- Connects a compass leg to the threaded cross spindle, which stays level while the leg swings 43°. One per leg, 400,000 a year.
- Datum: the spindle's axis, at mid-thickness of the 6 mm leg.
- Seat in the leg: in front, a taper of 18° per side, 5.8 mm across at the front face; behind the axis, a round guide of 4.8 mm that opens to 5.0 mm at the back. The slot for the spindle cuts this seat away all round, from 1.7 mm in front of the axis to 1.9 mm behind it.
- Spindle: 3.0 mm, threaded. It must slide through without snagging when released.
- A half nut comes in from the front: 3.2 mm long along the spindle with round ends, 2.3 mm across flats. It lifts 0.95 mm and must not turn.
- A spring presses half nut and spindle backward with 9.5 N.
- The half nut passes up to 22 N along the spindle; play there shows up in the drawn radius.
- Room: 4.3 mm in front of the datum.
- One side action per mould; no lubrication.

Play along the spindle is the enemy, and there is a steady 9.5 N to use against it. So I make the bush a collet: the spindle pushes it back into the leg's taper, which centres it and closes its two jaws on the half nut.

PA6 flexes enough for the jaws and swivels dry in metal. The outside follows the seat: a 4.8 mm body, then the 18° taper out to a 6 mm rim that ends 3.8 mm in front of the axis.

The half nut's pocket is 3.23 × 2.45 mm; its flats stop the half nut turning. A 1 mm slit, running 0.6 mm past the axis, parts the jaws along the spindle's direction, where they must grip.

The cross hole is 3.1 mm and set 0.05 mm forward, so that the spindle rests on its back wall. Only 2.6 mm of it is straight. The mouths flare by 20°, so the thread doesn't catch, and the mould opens that way. One core from the front makes pocket and slit.

The part in FreeCAD (millimetres):

```python
"""Swivel bush. A collet: a spring presses it, through half nut and spindle, into the leg's taper, which centres it and shuts its jaws on the half nut."""

from math import radians, tan
import FreeCAD as App
import Part
from FreeCAD import Vector

CLOSE = 0.03
PLAY = 0.1
LEG_T = 6
THREAD_D = 3
BUSH_D, FLANGE_D, FLANGE_T, CONE_D, CONE_ANGLE = 4.8, 6, 0.8, 5.8, 18
JAW_GAP, JAW_ROOT, LAND, FLARE_ANGLE = 1, 0.6, 2.6, 20
NUT_D = 3.2
NUT_W = 2.3
NUT_PLAY = 0.15

Y = Vector(0, 1, 0)


def bush_cone():
    """The taper that the swivel bush and its seat in the leg share."""
    slope = tan(radians(CONE_ANGLE))
    length = LEG_T / 2 + FLANGE_T
    return Part.makeCone(
        CONE_D / 2 + FLANGE_T * slope,
        CONE_D / 2 - LEG_T / 2 * slope,
        length,
        Vector(0, -length, 0),
        Y,
    )


def flatted(length, along=0.0, across=0.0):
    """The half nut's section: round, with two flats that keep its teeth along the spindle."""
    width = NUT_W + across
    rod = Part.makeCylinder((NUT_D + along) / 2, length, Vector(0, -length, 0), Y)
    flats = Part.makeBox(4 * NUT_D, length + 2, width, Vector(-2 * NUT_D, -length - 1, -width / 2))
    return rod.common(flats)


def bush_core():
    """The half nut's pocket and the slit between the bush's two jaws, which open to the front."""
    depth = 3 * LEG_T
    pocket = flatted(depth, CLOSE, NUT_PLAY)
    slit = Part.makeBox(JAW_GAP, depth, 2 * FLANGE_D, Vector(-JAW_GAP / 2, JAW_ROOT - depth, -FLANGE_D))
    return pocket.fuse(slit)


# the spindle lies against the back of this hole, whose mouths flare clear of the thread
r, x = (THREAD_D + PLAY) / 2, FLANGE_D / 2
mouth = r + (x - LAND / 2) * tan(radians(FLARE_ANGLE))
points = [(-x, 0), (x, 0), (x, mouth), (LAND / 2, r), (-LAND / 2, r), (-x, mouth), (-x, 0)]
profile = Part.Face(Part.makePolygon([Vector(px, py - PLAY / 2, 0) for px, py in points]))
spindle_hole = profile.revolve(Vector(0, -PLAY / 2, 0), Vector(1, 0, 0), 360)

flange = bush_cone().common(Part.makeCylinder(FLANGE_D / 2, 2 * LEG_T, Vector(0, -LEG_T, 0), Y))
barrel = Part.makeCylinder(BUSH_D / 2, LEG_T, Vector(0, -LEG_T / 2, 0), Y)
back_edges = [e for e in barrel.Edges if e.BoundBox.YMin > LEG_T / 2 - 0.01]
barrel = barrel.makeChamfer(0.3, back_edges)

bush = flange.fuse(barrel).removeSplitter()
bush = bush.cut(spindle_hole).cut(bush_core()).removeSplitter()

result = bush
Part.show(result)
```
